This part hangs a 4U storage drawer from the two front posts of a 19-inch rack. We need 4,000 a year, for dry rooms. Datum: front face of this part where the rack screws hold it, midline, underside.

- Rack: 482.6 wide, 177 high at most, fixings on 465.1 x 101.6, centred 88.5 up, for 10-32 or M6. Posts are 450 apart; slide screws stand out 5.3 a side.
- Slides, 356 x 45.7, lie inside the walls, centred 25 up, on M4 screws 59 and 283 back. They need 12.7 to 13.5 beside a drawer 404.8 wide.
- A latch nose 26 wide rises to 173, its face 3.7 back. It needs a fixed edge in front of it, 169 up.
- A rear panel, 430.8 x 173.8 with 14 mm flanges, is welded in behind the drawer, which ends 380 back.
- Load: 33.4 kg, centred 180 back. Depth: 430 at most.

All the weight hangs on the two ears, so they are folded from the same sheet as the sides, with no joint in the load path. The moment is 328 N x 0.18 m = 59 N·m, or about 290 N on each lower screw. With the screw 15.5 mm from the wall, 1.52 mm S235 sees 133 MPa over half the ear's height.

The piece is laser cut, folded and powder coated. It is 434 mm wide, which leaves 13.1 mm beside the drawer before coating and 12.9 mm after. With the screw tips it measures 444.6 mm.

The top's front edge folds down 8 mm to give the latch its edge at 169 mm, and the 425 mm wide lip stiffens the top as well. Below, 20 mm returns give the rear panel's lower flange something to weld to, without the mass of a floor. Reliefs of 1.6 mm free the ends of the ears and the lip for folding. The top has two slots of 9.5 x 5.2 mm near the rear.

The model, in FreeCAD:

```python
"""Housing."""

import math

import FreeCAD as App
import Part
from FreeCAD import Vector

HEAVY, HEAVY_R = 1.52, 1.5  # 16 gauge: the housing
HEAVY_BEND = HEAVY + HEAVY_R
RELIEF, TIP_R = 1.6, 1
CLOSE_HOLE = 4.3
SLIDE_GRID = 32  # hole pitch of stock ball slides
RACK_W, RACK_H = 482.6, 177
RACK_HOLES, RACK_SLOT = (465.1, 101.6), (10, 6.8)
HOUSING_W, HOUSING_D, EAR_H = 434, 387, 176
WALL_X = HOUSING_W / 2 - HEAVY  # inside of the sides
EAR_L = RACK_W / 2 - WALL_X
LIP_W, LIP_H = 425, 8
RETURN_W = 20  # bottom flanges
TOP_SLOT, TOP_SLOT_X, TOP_SLOT_Y = (9.5, 5.2), 190.5, 367
HOUSING_SCREWS = [59 + n * SLIDE_GRID for n in (0, 7)]
SLIDE_Z = 25


def flange(corner, root, leg, length, width):
    """A square bend with its leg. From the middle of the outside corner, root points into the sheet and leg along the flange."""
    z = -width / 2
    outer = HEAVY_BEND * (1 - math.sqrt(0.5))
    inner = HEAVY_BEND - HEAVY_R * math.sqrt(0.5)
    p1 = Vector(HEAVY_BEND + 1, 0, z)
    p2 = Vector(HEAVY_BEND, 0, z)
    p3 = Vector(0, HEAVY_BEND, z)
    p4 = Vector(0, length, z)
    p5 = Vector(HEAVY, length, z)
    p6 = Vector(HEAVY, HEAVY_BEND, z)
    p7 = Vector(HEAVY_BEND, HEAVY, z)
    p8 = Vector(HEAVY_BEND + 1, HEAVY, z)
    profile = Part.Wire([
        Part.makeLine(p1, p2),
        Part.Arc(p2, Vector(outer, outer, z), p3).toShape(),
        Part.makeLine(p3, p4),
        Part.makeLine(p4, p5),
        Part.makeLine(p5, p6),
        Part.Arc(p6, Vector(inner, inner, z), p7).toShape(),
        Part.makeLine(p7, p8),
        Part.makeLine(p8, p1),
    ])
    bend = Part.Face(profile).extrude(Vector(0, 0, width))
    tips = [
        e for e in bend.Edges
        if e.BoundBox.YMin > length - 0.01 and e.BoundBox.ZLength < 0.01
    ]
    bend = bend.makeFillet(TIP_R, tips)
    bend.Placement = App.Placement(corner, App.Rotation(root, leg, root.cross(leg), "XYZ"))
    return bend


def rounded_bar(inset, radius):
    """The housing's outline, inset, as a solid bar along Y."""
    bar = Part.makeBox(
        HOUSING_W - 2 * inset,
        HOUSING_D - HEAVY_BEND,
        RACK_H - 2 * inset,
        Vector(-HOUSING_W / 2 + inset, HEAVY_BEND, inset),
    )
    return bar.makeFillet(radius, [e for e in bar.Edges if e.BoundBox.YLength > 1])


def slot(length, width, position, rotation):
    """A slot cutter along X, one sheet deep along Z, before it is placed."""
    r = width / 2
    s = length / 2 - r
    outline = Part.Wire([
        Part.makeLine(Vector(-s, -r, 0), Vector(s, -r, 0)),
        Part.Arc(Vector(s, -r, 0), Vector(s + r, 0, 0), Vector(s, r, 0)).toShape(),
        Part.makeLine(Vector(s, r, 0), Vector(-s, r, 0)),
        Part.Arc(Vector(-s, r, 0), Vector(-s - r, 0, 0), Vector(-s, -r, 0)).toShape(),
    ])
    cutter = Part.Face(outline).extrude(Vector(0, 0, HEAVY))
    cutter.Placement = App.Placement(position, rotation)
    return cutter


toe = HOUSING_W / 2 - RETURN_W
housing = rounded_bar(0, HEAVY_BEND).cut(rounded_bar(HEAVY, HEAVY_R))
# opening between the bottom flanges
housing = housing.cut(Part.makeBox(2 * toe, HOUSING_D, HEAVY_BEND, Vector(-toe, 0, 0)))

flanges = [flange(Vector(0, 0, RACK_H), Vector(0, 1, 0), Vector(0, 0, -1), LIP_H, LIP_W)]
for side in (-1, 1):
    flanges.append(
        flange(Vector(side * WALL_X, 0, EAR_H / 2), Vector(0, 1, 0), Vector(side, 0, 0), EAR_L, EAR_H)
    )
housing = housing.multiFuse(flanges).removeSplitter()

# reliefs where the ears and the lip end
relief_h = HEAVY_BEND + RELIEF
relief_w = (HOUSING_W - LIP_W) / 2
reliefs = [
    Part.makeBox(HOUSING_W, RELIEF, relief_h, Vector(-HOUSING_W / 2, HEAVY_BEND, 0))
]
for x in (-HOUSING_W / 2, LIP_W / 2):
    reliefs.append(
        Part.makeBox(relief_w, RELIEF, relief_h, Vector(x, HEAVY_BEND, RACK_H - relief_h))
    )

rack_slots = [
    slot(
        *RACK_SLOT,
        Vector(i * RACK_HOLES[0] / 2, 0, RACK_H / 2 + j * RACK_HOLES[1] / 2),
        App.Rotation(Vector(1, 0, 0), -90),
    )
    for i in (-1, 1)
    for j in (-1, 1)
]
top_slots = [
    slot(*TOP_SLOT, Vector(x, TOP_SLOT_Y, RACK_H - HEAVY), App.Rotation(Vector(0, 0, 1), 90))
    for x in (-TOP_SLOT_X, TOP_SLOT_X)
]
slide_holes = [
    Part.makeCylinder(CLOSE_HOLE / 2, 2 * HOUSING_W, Vector(-HOUSING_W, y, SLIDE_Z), Vector(1, 0, 0))
    for y in HOUSING_SCREWS
]

result = housing
for cutter in reliefs + rack_slots + top_slots + slide_holes:
    result = result.cut(cutter)
result = result.removeSplitter()
Part.show(result)
```
